Palletizing robot, forearm. It carries the wrist and 180 kg, 1,400 mm from the elbow axis. Datum: elbow axis and mid-plane, z to the far side, angles from the arm's line.

- Reducer carrier Ø256, face at z -91: twelve M16 on Ø228 at 5°, 20°, 35°, repeated every 90°. Four steel plates, 5 thick with three screws each, keep the heads from sinking into the aluminium.
- Stop ring, z -97: sixteen M8 on Ø286, 12° either side of every 45°.
- Motor, face at z -68: pilot Ø180, four M12 on Ø215 from 65°. It enters through Ø256; its plugs need access.
- Rocker trunnion, z 97: spigot Ø256, eight M8 on Ø278, from 199° in steps of 41°.
- Wrist: two bearings 40 x 68 x 19, circlips at z ±35, eye faces at ±66.
- Wrist buffer: with the arm 34° up, its face is 85 before and 62 below the wrist axis.
- Cables: a Ø28 bundle in under the elbow; Ø22, without this motor's cables, out on the far side before the tip.

The drive peaks at 7.8 kN m. Stops put 12 kN m on the trunnion, 28 on the stop ring. 300 a year.

The payload alone bends the elbow end with 1.77 kN x 1.4 m = 2.5 kN m, and the drive can treble that. So the arm is a closed box, deep at the elbow and slim at the wrist. At 300 a year I sand-cast it in A356 with 8 mm walls. The flat sides close in from 184 to 124 mm.

The long core rests in the motor bore, the plug hatch and the two cable slots. Reducer and motor share a 23 mm web, and both pilots are finished from one side so that the input gear runs true.

The outlet slot opens the box where it is slim, so the wall round it grows inward to 18 mm.

Eight M8 screws at about 25 kN hold 8 x 25 x 0.15 x 0.139 = 4 kN m by friction, against 12. Seven Ø12 dowels take the rest on the trunnion, and eight serve the stop ring. Their holes are drilled and reamed through both parts, screwed together, so that all dowels bear; arm, ring and trunnion then stay together as a set. A nose under the tip meets the wrist's buffer.

The part in build123d (millimetres):

```python
"""Forearm."""

from collections import namedtuple
from functools import cache
from math import acos, atan2, cos, degrees, hypot, pi, radians, sin, tan
from build123d import *

FOREARM = 1400
RAISE = 34
DRAFT, STOCK = 1.5, 4  # of the sand castings
EYE_D = 100
EYE_W = 62
SEAT_D = 68
METRIC = {3: (0.5, 5.5, 2.5, 3.4), 4: (0.7, 7, 3, 4.5), 5: (0.8, 8.5, 4, 5.5), 6: (1, 10, 5, 6.6), 8: (1.25, 13, 6, 9),
          10: (1.5, 16, 8, 11), 12: (1.75, 18, 10, 13.5), 16: (2, 24, 14, 17.5), 24: (3, 36, 19, 26)}
CUT = Mode.SUBTRACT


def polar(r, angle, centre=(0, 0)):
    return (centre[0] + r * cos(radians(angle)), centre[1] + r * sin(radians(angle)))


def bolt_circle(d, count, first=0, centre=(0, 0)):
    return [polar(d / 2, first + 360 * k / count, centre) for k in range(count)]


def grid(x, y):
    return [(a * x / 2, b * y / 2) for a, b in ((1, 1), (-1, 1), (-1, -1), (1, -1))]


def top(z, at=(0, 0)):
    """A face at height z that looks up."""
    return Plane((*at, z), (1, 0, 0), (0, 0, 1))


def under(z, at=(0, 0)):
    """A face at height z that looks down."""
    return Plane((*at, z), (1, 0, 0), (0, 0, -1))


def outline(*corners):
    """A polygon; a corner (x, y, r) is rounded with radius r."""
    points, spans = [Vector(*c[:2]) for c in corners], []
    for k, corner in enumerate(corners):
        p = points[k]
        if len(corner) < 3:
            spans.append([p])
            continue
        a, b = (points[k - 1] - p).normalized(), (points[(k + 1) % len(points)] - p).normalized()
        half, r = acos(a.dot(b)) / 2, corner[2]
        spans.append([p + a * (r / tan(half)), p + (a + b).normalized() * (r / sin(half) - r), p + b * (r / tan(half))])
    return joined(spans)


def belt(*circles, grow=0):
    """The outline that runs anticlockwise round circles (x, y, r), grown by grow; a negative r is a hollow."""
    discs = [(Vector(x, y), r + grow) for x, y, r in circles]
    leave = [atan2((b - a).Y, (b - a).X) - acos((r - s) / (b - a).length) for (a, r), (b, s) in zip(discs, discs[1:] + discs[:1])]
    spans = []
    for k, (centre, r) in enumerate(discs):
        sweep = (leave[k] - leave[k - 1]) % (2 * pi) - (2 * pi if r < 0 else 0)
        spans.append([centre + Vector(cos(t), sin(t)) * r for t in (leave[k - 1] + sweep * f for f in (0, 0.5, 1))])
    return joined(spans)


def joined(spans):
    """The face inside corner points and three-point arcs, joined by straight lines."""
    edges = []
    for span, following in zip(spans, spans[1:] + spans[:1]):
        if len(span) == 3:
            edges.append(Edge.make_three_point_arc(*span))
        if (following[0] - span[-1]).length > 1e-6:
            edges.append(Edge.make_line(span[-1], following[0]))
    return Face(Wire(edges))


def turned(*profile, at=Plane.XY, arc=360):
    """A profile of corners (r, z) or (r, z, radius), revolved about the plane's normal."""
    return Solid.revolve(at.location * Plane.XZ.location * outline(*profile), arc, Axis(at.origin, at.z_dir))


def disc(d, z0, z1, at=Plane.XY):
    return Solid.make_cylinder(d / 2, z1 - z0, at.offset(z0))


def ring(d, bore, z0, z1, at=Plane.XY):
    return turned((bore / 2, z0), (d / 2, z0), (d / 2, z1), (bore / 2, z1), at=at)


def prism(face, z0, z1, at=Plane.XY):
    return Solid.extrude(at.offset(z0) * face, at.z_dir * (z1 - z0))


def lean(height):
    """What a drafted wall loses over its height."""
    return abs(height) * tan(radians(DRAFT))


def boss(d, root, tip, at=Plane.XY):
    """A drafted round boss, d across at its tip."""
    return turned((0, root), (d / 2 + lean(tip - root), root), (d / 2, tip), (0, tip), at=at)


def slab(circles, root, tip, edge=0, at=Plane.XY, grow=0):
    """A drafted plate round circles, largest at root, with the edge of its tip rounded."""
    ends = [at.offset(z) * belt(*circles, grow=g).outer_wire() for z, g in ((root, grow), (tip, grow - lean(tip - root)))]
    plate = Solid.make_loft(ends, ruled=True)
    rim = plate.faces().sort_by(Axis(at.origin, at.z_dir * (tip - root)))[-1].edges()
    return plate.fillet(edge, rim) if edge else plate


def lofted(faces):
    return Solid.make_loft([face.outer_wire() for face in faces])


Facing = namedtuple("Facing", "at d high island", defaults=(12, 0))  # a round face, cleared so high; an island stays
Bore = namedtuple("Bore", "at d depth lead", defaults=(1,))  # H7, with a lead-in chamfer
Groove = namedtuple("Groove", "at d start width")  # in a bore, so far below the face
Slot = namedtuple("Slot", "at length width depth corner", defaults=(10,))  # a pocket with round corners
ArcSlot = namedtuple("ArcSlot", "at r half width depth")  # round the origin, half degrees each side of x
Tapped = namedtuple("Tapped", "at points d depth pitch", defaults=(None,))
Drilled = namedtuple("Drilled", "at points d depth")
Reamed = namedtuple("Reamed", "at points d depth room", defaults=(2,))  # H7; the drill goes deeper by the room
REAM_STOCK, TAP_ROOM = 0.3, 2.5  # on the diameter; pitches under the tap
CAST_BREAK, BAR_BREAK = 1, 0.5  # toward a cast skin, which strays; on bar and section
Rim = namedtuple("Rim", "at d start sweep size", defaults=(0, -360, CAST_BREAK))  # clockwise round a boss, anticlockwise in a hole
Arris = namedtuple("Arris", "at corners size", defaults=(BAR_BREAK,))  # straight edges, clockwise round a face
Lip = namedtuple("Lip", "at length width corner size", defaults=(BAR_BREAK,))  # round an opening with round corners


def pitch_of(hole):
    return hole.pitch or METRIC[hole.d][0]


def drill_for(hole):
    """Diameter and full depth of the drill."""
    if isinstance(hole, Tapped):
        return round(hole.d - pitch_of(hole) + 0.01, 1), hole.depth + TAP_ROOM * pitch_of(hole)
    if isinstance(hole, Reamed):
        return hole.d - REAM_STOCK, hole.depth + hole.room
    return hole.d, hole.depth


def mouths(holes):
    return [holes.at.shift_origin(holes.at.from_local_coords(p)) for p in holes.points]


def broken_edge(at, outward, size):
    """The section that a chamfer takes off an edge, with some to spare for a cast skin."""
    return [(at - outward * (size + 2), 2), (at + outward * 0.7, 2), (at + outward * 0.7, -size - 0.7)]


def removed_by(cut):
    """The solids that a feature takes away."""
    if isinstance(cut, Rim):
        first = Plane(cut.at.location * Rot(0, 0, cut.start + min(cut.sweep, 0)))
        return [turned(*broken_edge(cut.d / 2, 1 if cut.sweep < 0 else -1, cut.size), at=first, arc=abs(cut.sweep))]
    if isinstance(cut, Arris):
        ends = [cut.at.from_local_coords(p) for p in cut.corners]
        return [prism(outline(*broken_edge(0, 1, cut.size)), -1, (b - a).length + 1, Plane(a, cut.at.z_dir.cross(b - a), b - a)) for a, b in zip(ends, ends[1:])]
    if isinstance(cut, Lip):
        return [lofted([cut.at.offset(grow - cut.size) * outline(*[(*p, cut.corner + grow) for p in grid(cut.length + 2 * grow, cut.width + 2 * grow)]) for grow in (-0.7, cut.size + 0.5)])]
    if isinstance(cut, Facing):
        return [ring(cut.d, cut.island, 0, cut.high, cut.at)]
    if isinstance(cut, Groove):
        return [disc(cut.d, -cut.start - cut.width, -cut.start, cut.at)]
    if isinstance(cut, Slot):
        return [prism(outline(*[(*p, cut.corner) for p in grid(cut.length, cut.width)]), -cut.depth, 0, cut.at)]
    if isinstance(cut, ArcSlot):
        spans = []
        for way in (1, -1):
            edge, end = way * cut.width / 2, way * cut.half
            spans += [[Vector(polar(cut.r + edge, angle)) for angle in (-end, 0, end)], [Vector(polar(edge, end + turn, polar(cut.r, end))) for turn in (0, 90, 180)]]
        return [prism(joined(spans), -cut.depth, 0, cut.at)]
    r = cut.d / 2
    if isinstance(cut, Bore):
        mouth = [(r, -cut.lead), (r + cut.lead, 0)] if cut.lead else [(r, 0)]
        return [turned((0, -cut.depth), (r, -cut.depth), *mouth, (0, 0), at=cut.at)]
    d, deep = drill_for(cut)
    step = [(d / 2, -cut.depth), (r, -cut.depth)] if d < cut.d else []
    point = 140 if isinstance(cut, Reamed) else 118
    return [turned((0, -deep - d / 2 / tan(radians(point / 2))), (d / 2, -deep), *step, (r, 0), (0, 0), at=at) for at in mouths(cut)]


def machine(cuts):
    """Takes the features off the part that is being built."""
    for cut in cuts.values():
        if not isinstance(cut, Tapped):
            add(removed_by(cut), mode=CUT, clean=False)
    threads = [solid for cut in cuts.values() if isinstance(cut, Tapped) for solid in removed_by(cut)]
    if threads:
        add(threads, mode=CUT, clean=False)


Motor = namedtuple("Motor", "flange corner thick pilot circle screw body length cap cap_l shaft shaft_l key end_screw socket reach sockets")
MAIN_MOTOR = Motor(192, 248, 15, 180, 215, 12, 180, 195, 96, 50, 32, 58, 10, 12, 23, 116, ((-22, 122), (22, 122)))  # IEC 60072 FF215
MOTOR_ROOM = 256  # the circle that a main motor passes through
Reducer = namedtuple("Reducer", "carrier plate flange pilot circle screws screw flange_from flange_to length bore race centre cranks crank pinion gear")
REDUCER_3 = Reducer(256, 28, 305, 255, 280, 16, 12, 59, 94, 130, 229, 18, 52, 120, 30, 30, 10)
CARRIER_SCREWS = [polar(114, side + step) for side in range(0, 360, 90) for step in (-15, 0, 15)]  # as the carrier has them, before it is turned with the motor
SEAT_PRESS = 0.03
CIRCLIP_D = 71
CIRCLIP_GROOVE = 2.65
O_RING_SEAT = {1.5: (1.15, 2.1), 2: (1.55, 2.7), 3: (2.35, 4)}  # cord: depth and width, for a squeeze of 22%
CARRIER_RING = 190


def motor_screws(motor, turn=0):
    return bolt_circle(motor.circle, 4, 45 + turn)


def eye_cuts(name, face, width=EYE_W, high=18):
    """One side of the wrist eye: its face, a bearing bore to just past the middle, and the groove of its circlip."""
    return {f"{name} face": Facing(face, EYE_D + 12, high), f"{name} bearing bore": Bore(face, SEAT_D - SEAT_PRESS, width + 1),
            f"{name} circlip groove": Groove(face, CIRCLIP_D, (EYE_W - CIRCLIP_GROOVE) / 2, CIRCLIP_GROOVE)}


def o_ring_recess(face, bore, cord, pilot=False):
    """Round a pilot the ring needs room to spread; without one it leans on the outer wall."""
    deep, wide = O_RING_SEAT[cord]
    return Bore(face, bore + 2 * (wide if pilot else cord), deep, 0)


def motor_pilot(name, face, wall):
    """Roughed from the motor's side, and finished from the other with the reducer's seat, so that the input gear runs true."""
    recess, back = o_ring_recess(face, MAIN_MOTOR.pilot, 2, pilot=True), wall - O_RING_SEAT[3][0]
    return {f"{name} O-ring": recess, f"{name} roughing": Bore(face.offset(-recess.depth), MAIN_MOTOR.pilot - 1, 6, 0.8),
            name: Bore(Plane(face.offset(-back).origin, face.x_dir, -face.z_dir), MAIN_MOTOR.pilot, back, 0.3)}


Buffer = namedtuple("Buffer", "d high stud stud_l joules kind", defaults=("solid",))
REST_BUFFER = Buffer(50, 15, 8, 12, 130)
DOWEL_D = 12
DOWEL_L = 24
DOME_FAR = -185
HAND_HOLE_D = 80
COVER_D = 120
COVER_SCREWS = bolt_circle(102, 4, 45)
HEAD_D, HEAD_HALF, TIP_HALF, FOREARM_WALL = 370, 97, 66, 8
WRIST_AT = (FOREARM, 0)
CARRIER3_Z, MOTOR3_Z, MOTOR3_TURN = DOME_FAR + REDUCER_3.flange_to, -68, 20
CARRIER_SCREWS_3 = [polar(hypot(*p), degrees(atan2(p[1], p[0])) + MOTOR3_TURN) for p in CARRIER_SCREWS]
STOP_SCREWS, BELL_SCREWS = [polar(143, side + step) for side in range(0, 360, 45) for step in (-12, 12)], [polar(139, 199 + 41 * k) for k in range(8)]  # the trunnion's lug stands in the gap
DOWEL_CIRCLE = 280
STOP_DOWELS, BELL_DOWELS = bolt_circle(DOWEL_CIRCLE, 8), [polar(138, 219.5 + 41 * k) for k in range(7)]
FOREARM_HATCH = Plane((228, 70, 91), (*polar(1, -29), 0), (0, 0, 1))  # for the plugs of motor 3
FOREARM_CLIPS = [Plane((0, -HEAD_D / 2 - 6, 0), (0, 0, -1), (0, -1, 0)), Plane((1090, 24, 74), (*polar(1, 84), 0), (0, 0, 1))]
GATE_PAD = top(81, (640, 62))
CABLE_IN, CABLE_OUT = Plane((205, -165, 24), (1, 0, 0), (0, -1, 0)), Plane((880, 42, 84), (*polar(1, -6), 0), (0, 0, 1))
CABLE_SLOT = [(-85, 0, 15), (85, 0, 15)]
FLANK_Z, FLANK_TAPER = 92, 30  # the flat sides at the elbow, and what they close in by
SLOT_WALL, SLOT_RIM, SLOT_RUN_OUT = 18, 24, 40
SLOT_FACE = Plane(Pos(0, 0, FLANK_Z) * Rot(0, degrees(atan2(FLANK_TAPER, FOREARM)), 0) * CABLE_OUT.offset(-CABLE_OUT.origin.Z).location)
REST_X, REST_DROP, NOSE_W = 100, 62, 54  # the buffer's seat, before and below the pivot
NOSE_X, NOSE = REST_X - REST_BUFFER.high, Plane(Pos(*WRIST_AT) * Rot(0, 0, -RAISE))


def forearm_side(wall=0):
    """The side view: a round head, a hollow belly, and a back that falls to the wrist."""
    head, tip = HEAD_D / 2 - wall, 52 - wall
    belly = [polar(head, -52), (270, -76 + wall), (450, -32 + wall), (700, -5 + wall), (1000, -18 + wall), (1250, -42 + wall), (FOREARM, -tip)]
    back = [(FOREARM, tip), (1190, 59 - wall), (900, 92 - wall), (600, 137 - wall), (350, 171 - wall), (0, head)]
    with BuildSketch() as side:
        with BuildLine():
            ThreePointArc(back[-1], (-head, 0), belly[0])
            Spline(*belly, tangents=(polar(1, 38), (1, 0)))
            ThreePointArc(belly[-1], (FOREARM + tip, 0), back[0])
            Spline(*back, tangents=((-1, 0), (-1, 0)))
        make_face()
    return side.face()


def forearm_body(wall=0):
    """Flat sides that close in toward the wrist, with well rounded edges."""
    with BuildPart() as body:
        loft([forearm_side(wall), top(110) * forearm_side(wall + lean(110))], ruled=True)
        split(bisect_by=Plane((0, 0, FLANK_Z - wall), (0, 1, 0), (FLANK_TAPER, 0, FOREARM)), keep=Keep.BOTTOM)
        fillet(body.faces().filter_by(GeomType.PLANE).sort_by(Axis.Z)[-1].edges(), 30 - wall)
        mirror(about=Plane.XY)
    return body.part


@cache
def forearm_skin():
    with BuildPart() as skin:
        add(forearm_body())
        for side in (1, -1):
            add(boss(304, side * 40, side * (HEAD_HALF + STOCK)))
            add(boss(EYE_D - 6, side * 20, side * (TIP_HALF + STOCK), top(0, WRIST_AT)))
            add(slab([(0, 0, 42), (NOSE_X - 14, -REST_DROP - 22, 5), (NOSE_X - 1, -REST_DROP - 22, 5), (NOSE_X - 1, 22 - REST_DROP, 5)], 0, side * NOSE_W / 2, 3, NOSE))
            add(slab([(215, 168, 3), (356, 160, 3), (356, 186, 3), (215, 178, 3)], 0, side * 56, 2))  # mounting pads
            add(slab([(330, -55, 3), (400, -49, 3), (400, -36, 3), (330, -46, 3)], 0, side * 56, 2))
            add(slab([(-110, 144, 3), (-40, 174, 3), (-40, 180, 3), (-106, 161, 3)], 0, side * 56, 2))
        add([boss(COVER_D + 4, -9, STOCK - 1, FOREARM_HATCH), boss(36, -10, STOCK - 1, FOREARM_CLIPS[1]), boss(40, -6, STOCK - 1, GATE_PAD),
             disc(22, -10, 0, FOREARM_CLIPS[0])])
    return skin.part


@cache
def forearm_rooms():
    """The hollow with its openings, and the bore of the wrist eye."""
    with BuildPart() as hollow:
        add(forearm_body(FOREARM_WALL))
        add([turned((0, -100), (158, -100), (151, MOTOR3_Z + STOCK), (0, MOTOR3_Z + STOCK)), turned((0, 100), (154, 100), (150, 76), (0, 76)),
             disc(EYE_D, -80, 80, top(0, WRIST_AT)), disc(COVER_D, -17, 0, FOREARM_HATCH), disc(24, -20, 0, FOREARM_CLIPS[1]), boss(24, -4, -21, FOREARM_CLIPS[0])], mode=CUT)
        add(lofted([SLOT_FACE.offset(-deep) * belt(*CABLE_SLOT, grow=SLOT_RIM + grow) for deep, grow in ((SLOT_WALL, 0), (FOREARM_WALL - 1, SLOT_RUN_OUT))]), mode=CUT)
        add([disc(MAIN_MOTOR.pilot - 10, -HEAD_HALF - STOCK, 0), disc(MOTOR_ROOM - 10, 0, HEAD_HALF + STOCK), disc(HAND_HOLE_D, -30, STOCK - 1, FOREARM_HATCH),
             prism(belt(*CABLE_SLOT), -40, 0, CABLE_OUT), *removed_by(Slot(CABLE_IN, 150, 44, 105, 20))])
    return [hollow.part, disc(SEAT_D - 10, -TIP_HALF - STOCK, TIP_HALF + STOCK, top(0, WRIST_AT))]


@cache
def forearm_casting():
    with BuildPart() as casting:
        add(forearm_skin())
        add(forearm_rooms(), mode=CUT)
    return casting.part


FOREARM_CUTS = {
    "near face": Facing(under(-HEAD_HALF), 320),
    "reducer 3 seat": Bore(under(-HEAD_HALF), REDUCER_3.carrier, HEAD_HALF + CARRIER3_Z),
    "carrier O-ring": o_ring_recess(under(CARRIER3_Z), CARRIER_RING, 3),
    "far face": Facing(top(HEAD_HALF), 320),
    "trunnion seat": Bore(top(HEAD_HALF), MOTOR_ROOM, 23),
    "motor 3 face": Facing(top(MOTOR3_Z), MOTOR_ROOM - 2),
    **motor_pilot("motor 3 pilot", top(MOTOR3_Z), MOTOR3_Z - CARRIER3_Z),
    "cover face": Facing(FOREARM_HATCH, COVER_D + 10),
    "clip boss 2": Facing(FOREARM_CLIPS[1], 44),
    **eye_cuts("near wrist", under(-TIP_HALF, WRIST_AT), TIP_HALF),
    **eye_cuts("far wrist", top(TIP_HALF, WRIST_AT), TIP_HALF),
    "face of the nose": Slot(Plane(NOSE.location * Pos(NOSE_X + 12, -REST_DROP, NOSE_W / 2 + 1)), 24, 84, NOSE_W + 2),
    "gate pad": Facing(GATE_PAD, 48),
    "carrier screws": Drilled(top(MOTOR3_Z), CARRIER_SCREWS_3, 17.5, 25),
    "motor 3 screws": Tapped(top(MOTOR3_Z), motor_screws(MAIN_MOTOR, MOTOR3_TURN), 12, 27),
    "stop ring screws": Tapped(under(-HEAD_HALF), STOP_SCREWS, 8, 15),
    "trunnion screws": Tapped(top(HEAD_HALF), BELL_SCREWS, 8, 24),
    "stop ring dowels": Reamed(under(-HEAD_HALF), STOP_DOWELS, DOWEL_D, DOWEL_L / 2, 0),
    "trunnion dowels": Reamed(top(HEAD_HALF), BELL_DOWELS, DOWEL_D, DOWEL_L / 2, 0),
    "cover screws": Tapped(FOREARM_HATCH, COVER_SCREWS, 5, 11),
    **{f"clip screw {k + 1}": Tapped(face, [(0, 0)], 6, 12) for k, face in enumerate(FOREARM_CLIPS)},
}

with BuildPart() as arm:
    add(forearm_casting())
    machine(FOREARM_CUTS)

result = arm.part
```
